A bird cage sits on a tube frame and must not hop off when the stand is rolled over a door sill. Four fasteners hold it, pushed on by hand from inside the cage and removable the same way, so 80,000 a year. The datum is the centre of the cage's bottom wire, 3 mm thick and level. It lies on the frame tube, whose top is 1.5 mm below the datum, whose underside is 16.5 mm below, and whose inner face is 13.5 mm inboard. Upright 2 mm bars at 17 mm pitch stand just inboard of the wire, and the fastener reaches out between two of them. Allow 5 N of upward pull at each. The spot gets damp when the cage is washed.

A C-shaped spring does this without a tool. Its foot reaches 12 mm under the tube, its back stands inside the frame, and its upper arm goes out over the wire. There a lip curls down behind the wire and then flares up again as a lead-in. To pass the wire, the lip springs up about 1.2 mm.

It is stainless 301 spring strip, 0.6 mm thick, formed on a multi-slide, tumbled and thinly painted. Mild steel would rust where the paint rubs. The bends have a 2.4 mm inside radius, four thicknesses, so that hard strip does not crack. The bay between bars is 15 mm, so 13 mm of width leaves 1 mm a side.

A 5 N pull acts 16.5 mm from the back. That is 83 N·mm on a section modulus of 0.78 mm³, or about 106 MPa, which is low for spring strip.

The part in OpenSCAD (millimetres):

```openscad
// Base buckle. Reaches under the frame from inside; its flared lip springs over the side's bottom rail, which is at the origin and runs along Z. Y is up, and X points out of the cage.

$fn = 96;

BAR = 2;
RAIL = 3;
PITCH = 17;
SET_DOWN = 0.3;                         // crossed wires sink into each other as they are resistance welded
LAYER = (BAR + RAIL) / 2 - SET_DOWN;    // between the centres of a bar and the rail welded across it
CORNER = 13.5 * PITCH;                  // corner posts from the middle of the cage
SIDE_WALL = CORNER + RAIL - LAYER;
FRAME = 478;
TUBE_W = 20;
TUBE_H = 15;
BUCKLE_WIDTH = 13;
BUCKLE_T = 0.6;
BUCKLE_R = 2.4;
BUCKLE_FOOT = 15;
BUCKLE_ROOM = 3;
BUCKLE_WRAP = 36;
BUCKLE_LIP = 2.3;
BUCKLE_FLARE = 3.5;

function heading(a, b) = atan2(b.y - a.y, b.x - a.x);
function left(angle) = [-sin(angle), cos(angle)];

// Points of the bend at b, on the line that runs d to the left of the middle line.
function bend(a, b, c, r, d) =
    let (
        start = heading(a, b),
        turn = atan2(cross(b - a, c - b), (b - a) * (c - b)),
        side = sign(turn),
        setback = r * tan(abs(turn) / 2),
        centre = b - setback * [cos(start), sin(start)] + side * r * left(start),
        steps = ceil($fn * abs(turn) / 360)
    )
    [for (i = [0:steps]) centre + (d - side * r) * left(start + turn * i / steps)];

// One face of the sheet, from end to end.
function face(points, r, d) =
    let (n = len(points) - 1)
    [
        points[0] + d * left(heading(points[0], points[1])),
        for (i = [1:n - 1]) each bend(points[i - 1], points[i], points[i + 1], r, d),
        points[n] + d * left(heading(points[n - 1], points[n]))
    ];

function reverse(list) = [for (i = [len(list) - 1:-1:0]) list[i]];

// Sheet bent along its middle line.
module strip(t, width, points, inside_radius) {
    r = inside_radius + t / 2;
    linear_extrude(width, center = true)
        polygon(concat(face(points, r, t / 2), reverse(face(points, r, -t / 2))));
}

// Corner and tip of a strip that runs along x and curls down from that point.
function lip(x, y, r, wrap, leg) =
    let (setback = r * tan(wrap / 2))
    [
        [x + setback, y],
        [x + setback + (setback + leg) * cos(wrap), y - (setback + leg) * sin(wrap)]
    ];

r = BUCKLE_R + BUCKLE_T / 2;
top = (RAIL + BUCKLE_T) / 2;
bottom = -RAIL / 2 - TUBE_H - BUCKLE_T / 2;
back = FRAME / 2 - TUBE_W - SIDE_WALL - LAYER - BUCKLE_ROOM;
curl = lip(0, top, r, BUCKLE_WRAP, BUCKLE_LIP);
crest = curl[0];
barb = curl[1];
tip = barb + BUCKLE_FLARE * [cos(BUCKLE_WRAP), sin(BUCKLE_WRAP)];

strip(BUCKLE_T, BUCKLE_WIDTH, [[back + BUCKLE_FOOT, bottom], [back, bottom], [back, top], crest, barb, tip], BUCKLE_R);
```
